- A small servo motor sits on top of a slotted aluminium plate and slides 8.5 mm to tension its belt. This part lies under the plate and takes the motor's screws, so that one person can slacken and tighten them from above.
- Datum: motor axis and the plate's underside.
- Four M5 screws, on a 70 mm circle at 45° to the slide, end 5 mm below the plate. Their slots are 5.5 mm wide.
- The motor's pulley, 41.6 mm over its flanges, is already on the shaft when this part goes on. Its upper flange lies 4 mm below the plate and is 1.5 mm thick.
- The belt's upper edge runs 6.5 mm below the plate.
- Room: 45 mm to each side, 54 mm forward.
- Load: about 70 N of belt pull at peak torque, plus belt tension.
- 60 a year.

Loose nuts would turn and drop when the screws are slackened from above. One plate with four threads holds them all, and slides along with the motor.

Thickness is boxed in. The belt runs 6.5 mm under the base, and an M5 thread in steel wants about one diameter. A 5 mm plate gives full engagement, ends level with the screws and lies 1.5 mm clear of the belt, or 0.5 mm when the belt has run up against the pulley's upper flange.

The 46 mm hole in the middle lets the plate pass over the fitted pulley, with 2.2 mm all round. That gap also matters in use, as the pulley's upper flange turns inside the hole. Outside, 64 x 64 mm leaves nearly 5 mm of steel beyond each thread and bridges the slots.

It is laser-cut from S235, tapped and zinc-plated. Steel is chosen because the threads are tightened again at each belt adjustment.

The model, in build123d:

```python
"""Motor clamp. Nut plate under the base: the motor is slackened and slid from above.

z = 0 is the clamp's lower face; the base's underside lies on its top, at z = 5.
"""

import math
from build123d import *

def circle(d, n, start=0):
    return [(d / 2 * math.cos(a), d / 2 * math.sin(a)) for a in (math.radians(start + 360 * k / n) for k in range(n))]


CLAMP_T = 5
LIFT_SERVO = dict(frame=60, pilot=50, bolts=70, hole=5.5, shaft=14, reach=30, body=75, brake=32, key=(5, 5, 16, 3))
TOP = (Align.CENTER, Align.CENTER, Align.MAX)


def outline(*points):
    """A closed outline. A third number rounds that corner, or chamfers it if negative."""
    turn = sum(a[0] * b[1] - b[0] * a[1] for a, b in zip(points, points[1:] + points[:1]))
    with BuildSketch() as sketch:
        Polygon(*[p[:2] for p in (points if turn > 0 else points[::-1])], align=None)
        for x, y, edge in (p for p in points if len(p) > 2 and p[2]):
            corner = sketch.vertices().sort_by_distance((x, y, 0))[0]
            fillet(corner, edge) if edge > 0 else chamfer(corner, -edge)
    return sketch.sketch


def oblong(w, h, r=0, at=(0, 0)):
    return outline(*[(at[0] + a * w / 2, at[1] + b * h / 2, r) for a, b in ((-1, -1), (1, -1), (1, 1), (-1, 1))])


def holes(points, d, top=500, depth=1000):
    with Locations(*[(x, y, top) for x, y in points]):
        Cylinder(d / 2, depth, align=TOP, mode=Mode.SUBTRACT)


with BuildPart() as clamp:
    extrude(oblong(64, 64, 6), CLAMP_T)
    holes([(0, 0)], 46)
    holes(circle(LIFT_SERVO["bolts"], 4, 45), 5)

result = clamp.part
```
